- Turns a piston's stroke into the opening and closing of two opposite gripper jaws: 8 mm of piston gives 8 mm a jaw, and pulling closes.
- Datum: gripper's base, z toward the fingers; closed position.
- Piston: 8 mm seat with its floor at z 6.5, M4 screw from below.
- Rod bush from z 17.5 to 26.3, bore 8.03 mm. Floor of the jaw guide at z 27.
- Each jaw has a slanted T-slot: 9.3 mm wide and 2.66 mm thick for a head, 4.3 mm wide for the web behind it. The jaw's lips beside the web are 2.5 mm thick and end at x ±0.5. The slot's outer face leans inward going up and meets z 27.2 at x ±19.1.
- A lid closes the top at z 47.5.
- Force 591 N pulling, 621 N pushing; two million cycles, greased, some coolant.
- It is inserted from above, with the jaws in place.
- 400 a year.

Equal strokes mean a 45° slant. The jaws must be pulled as well as pushed, so a plain wedge will not do; each side ends in a T-head that hooks into its jaw.

The heads are 9 mm wide and 2.5 mm thick on a 4 mm web, which leaves a 2.5 mm lip each side. A pull of 591 N puts 591 / 2 / sin 45° = 418 N on each head. The jaw's slot for the web is 4.3 mm wide, so 2.35 mm of each lip bears. Over two lips 14.8 mm long that is 6 MPa; with the jaws open, 9.7 mm still bears and it is 9 MPa, low enough for millions of greased strokes.

I chose 16MnCr5: milled soft, case-hardened, then ground on the rod and both sides of the heads, where 0.1 mm is left for it. The rod is 7.97 mm, 0.06 under its bush, with an M4 thread in its end.

The head part is 10.5 mm high. Fully pushed, its top reaches z 45.7 and clears the lid. Bevels of 0.8 mm lead the T-heads into the slots.

The model, in build123d:

```python
"""Wedge hook. Two slanted T-heads on a rod. stock: what the ground faces carry before hardening."""

from math import cos, radians, sqrt, tan
from build123d import *

M4 = (4, 0.7)
PLAY = 0.06
LEAD, NOSE = 0.4, 0.8  # lead-in chamfers: on the rod's end, and on the ends of the T-heads
ROD_D = 8
ROD_SINK = 3
ROD_TAP = 8.6
BUSH_HEAD_L = 5
HUB_T = 6.5
END_GAP = 0.3
HOOK_T, HOOK_PLAY = 2.5, 0.08
NECK_GAP = 0.25
LID_GAP = 0.2
STROKE2, WEDGE2 = 8, 45
TRAVEL2 = STROKE2 / tan(radians(WEDGE2))
BASE2 = 4
SPIGOT2 = 4
RIM2_T = 5.9
CEILING2 = BASE2 + SPIGOT2 + RIM2_T + 2 * END_GAP + TRAVEL2
PISTON2_Z = CEILING2 - TRAVEL2 - BUSH_HEAD_L - HUB_T
FLOOR2 = 27
HOOK2_W, WEB2_W, HOOK2_H, HOOK2_FOOT = 9, 4, 10.5, 19
CUT = Mode.SUBTRACT


def facing(at, normal, x_dir):
    return Location(Plane(at, x_dir=x_dir, z_dir=normal))


def level(z, way=1):
    """A face at height z that looks up (1) or down (-1)."""
    return lambda x, y: facing((x, y, z), (0, 0, way), (1, 0, 0))


def shape(corners, plane=Plane.XY):
    """A polygon; a third number rounds that corner."""
    with BuildSketch(plane) as sketch:
        Polygon(*[c[:2] for c in corners], align=None)
        for c in corners:
            if len(c) > 2 and c[2]:
                fillet(sketch.vertices().sort_by_distance((c[0], c[1], 0))[0], c[2])
    return sketch.sketch


def both_sides(half):
    return [*half, *[(-c[0], *c[1:]) for c in reversed(half)]]


def bevelled(length, width, bevel):
    x, y = length / 2, width / 2
    return both_sides([(x - bevel, -y), (x, bevel - y), (x, y - bevel), (x - bevel, y)])


def spun(profile):
    """A solid of revolution about z from (radius, z) corners."""
    with BuildPart(mode=Mode.PRIVATE) as solid:
        revolve(shape(profile, Plane.XZ), Axis.Z)
    return solid.part


def core(thread):
    return round(thread[0] - thread[1], 2 if thread[0] < 3 else 1)


def drill_depth(thread, depth):
    return depth + 1.5 * thread[1] + 0.05


def cut_at(spots, profile):
    tool = spun(profile)
    with Locations(*spots):
        add(tool, mode=CUT)


def tapped(spots, thread, depth, flat=False):
    r, deep = core(thread) / 2, drill_depth(thread, depth)
    cut_at(spots, [(0, 0), (0, -deep - (0 if flat else r * tan(radians(20)))), (r, -deep), (r, -depth), (thread[0] / 2, -depth), (thread[0] / 2, 0)])


def incline(foot, base, angle, out=0.0):
    """x against z on the wedge plane that meets z = base at x = foot, moved outward by out."""
    return lambda z: foot - (z - base) * tan(radians(angle)) + out / cos(radians(angle))


def band(inner, outer, low, high):
    return shape([(inner(low), low), (outer(low), low), (outer(high), high), (inner(high), high)], Plane.XZ)


def rod(low, high, stock):
    r = (ROD_D - PLAY / 2) / 2 + stock
    add(spun([(0, low), (r - LEAD - stock, low), (r, low + LEAD + stock), (r, high), (0, high)]))
    tapped([level(low, -1)(0, 0)], M4, ROD_TAP)


HOOK2_Z = FLOOR2 + LID_GAP
ROD2_Z = PISTON2_Z + HUB_T - ROD_SINK


def wedge2(out):
    return incline(HOOK2_FOOT, HOOK2_Z, WEDGE2, out)


stock = 0.0

top, back = HOOK2_Z + HOOK2_H, wedge2(stock)
toe = HOOK2_Z + 1
inner, outer = wedge2(-2 * HOOK_T - HOOK_PLAY - NECK_GAP), wedge2(-HOOK_T - stock)
with BuildPart() as wedge:
    extrude(shape(both_sides([(wedge2(0)(toe), HOOK2_Z), (wedge2(0)(toe), toe + stock * sqrt(2)), (back(top), top)]), Plane.XZ), HOOK2_W / 2, both=True)
    extrude(shape(bevelled(2 * wedge2(0)(toe), HOOK2_W, NOSE)), top, dir=(0, 0, 1), mode=Mode.INTERSECT)  # lead-ins of the T-heads
    with Locations(*[Rot(0, 0, a) * Pos(0, y * (WEB2_W / 2 + HOOK2_W / 2), 0) for a in (0, 180) for y in (1, -1)]):
        add(extrude(band(inner, outer, HOOK2_Z, top), HOOK2_W / 2, both=True, mode=Mode.PRIVATE), mode=CUT)
    rod(ROD2_Z, HOOK2_Z, stock)

result = wedge.part
```
